- 150,000 a year, for the current transformers inside an energy meter in air up to 55 °C.
- The part holds a wound ring core (16.9 mm outside, 9.7 mm bore, 5.6 mm long) while epoxy is poured over it, and insulates it from the copper link through its middle. The insulation test is 4 kV.
- Datum: axis of the link, 6 x 2 mm, threaded through endways.
- It holds two 1 mm round brass pins, 4 mm apart, soldered upwards into 1.4 mm holes of a circuit board, whose underside is 14.9 mm above the axis. The winding's ends are wrapped on them beside the coil, 1.6 mm across.
- Below, a socket locates the part: floor 11.5 mm under the axis, 7.66 mm across the link and 9.56 mm along it, centred 3.1 mm from the pins' plane.
- Neighbouring transformers are offset 15 mm sideways, 10.5 mm lengthwise.

One moulding does three jobs here: potting mould, insulator and pin holder. Glass-filled PBT is stiff enough to grip pressed pins and stands the heat that soldering sends down them. At 150,000 a year it is injection moulded, with one slide for the pin holes.

The shape is a ring trough with 0.9 mm walls. Its middle tube separates link and winding; 4 kV across it is to be tested. The 7 mm bore clears the link's 6.3 mm diagonal. Its 19.6 mm diameter exceeds the 15 mm pitch, so neighbours pass each other lengthwise. The 9.4 mm length leaves 1.1 mm between them, and 2.9 mm beyond the coil for pins and wrapped wire.

The pin holes are 0.96 mm square. A round 1 mm pin presses only on the four flats, which give.

Two feet stand in the socket with about 0.1 mm of play each side, so the pins meet their board holes.

The model, in CadQuery:

```python
"""CT cup. A ring trough with a seat for the pins and two feet; its middle tube insulates the link from the winding.

The link's axis is z, with the trough's closed end at z = 0. The cup is drawn on its side: +x is up, towards the circuit board."""

from math import radians, tan
import cadquery as cq

WALL = 2
DRAFT, RIB_DRAFT = 0.75, 0.5
CHANNEL_H = 5
ENTRY, ENTRY_Z = 7, 10.5
LINK_T = 2
LINK_Z = ENTRY_Z + ENTRY
CUP_D, CUP_BORE, CUP_L, CUP_WALL = 19.6, 7, 9.4, 0.9
PIN_PITCH = 4
PIN_Z = 7.8
PIN_SEAT = 0.96
WRAP_X, SEAT_X, SEAT_W = 6.5, 12.5, 7.5  # from the axis: the wire's ends on the pins, the top of the pins' seat
CT_Z = LINK_Z + LINK_T / 2
CT_FOOT = CT_Z - CHANNEL_H - WALL
BOTH = (-1, 1)


def about(middle, size):
    return middle - size / 2, middle + size / 2


def both(half):
    return -half, half


def side(sign, *sizes):
    return [sign * size for size in sizes]


def lean(height):
    """How far a wall of the trough leans over this height."""
    return height * tan(radians(DRAFT))


def block(x, y, z, draft=RIB_DRAFT):
    """A block that spans x and y at z[0] and narrows by its draft towards z[1]."""
    plane = cq.Plane((sum(x) / 2, sum(y) / 2, z[0]), (1, 0, 0), (0, 0, z[1] - z[0]))
    size = abs(x[1] - x[0]), abs(y[1] - y[0])
    return cq.Workplane(plane).rect(*size).extrude(abs(z[1] - z[0]), taper=draft)


def ring(*points):
    """A profile of (radius, z) points, turned about the z axis."""
    return cq.Workplane("XZ").polyline(points).close().revolve(360, (0, 0, 0), (0, 1, 0))


outer, bore, slope = CUP_D / 2, CUP_BORE / 2, lean(CUP_L)
cup = ring((bore + slope, 0), (outer - slope, 0), (outer, CUP_L), (bore, CUP_L))
cup = cup.union(block((outer - 2, SEAT_X), both(SEAT_W / 2), (CUP_L, 2 * PIN_Z - CUP_L)))
for sy in BOTH:
    cup = cup.union(block((-CT_FOOT, 2 - outer), side(sy, SEAT_W / 2 - 1.1, SEAT_W / 2), (CUP_L, 0)))
cup = cup.cut(ring((outer - CUP_WALL, CUP_L), (outer - CUP_WALL - slope, CUP_WALL),
                   (bore + CUP_WALL + slope, CUP_WALL), (bore + CUP_WALL, CUP_L)))
for y in both(PIN_PITCH / 2):
    cup = cup.cut(block((WRAP_X, SEAT_X), about(y, PIN_SEAT), about(PIN_Z, PIN_SEAT), 0))

result = cup
```
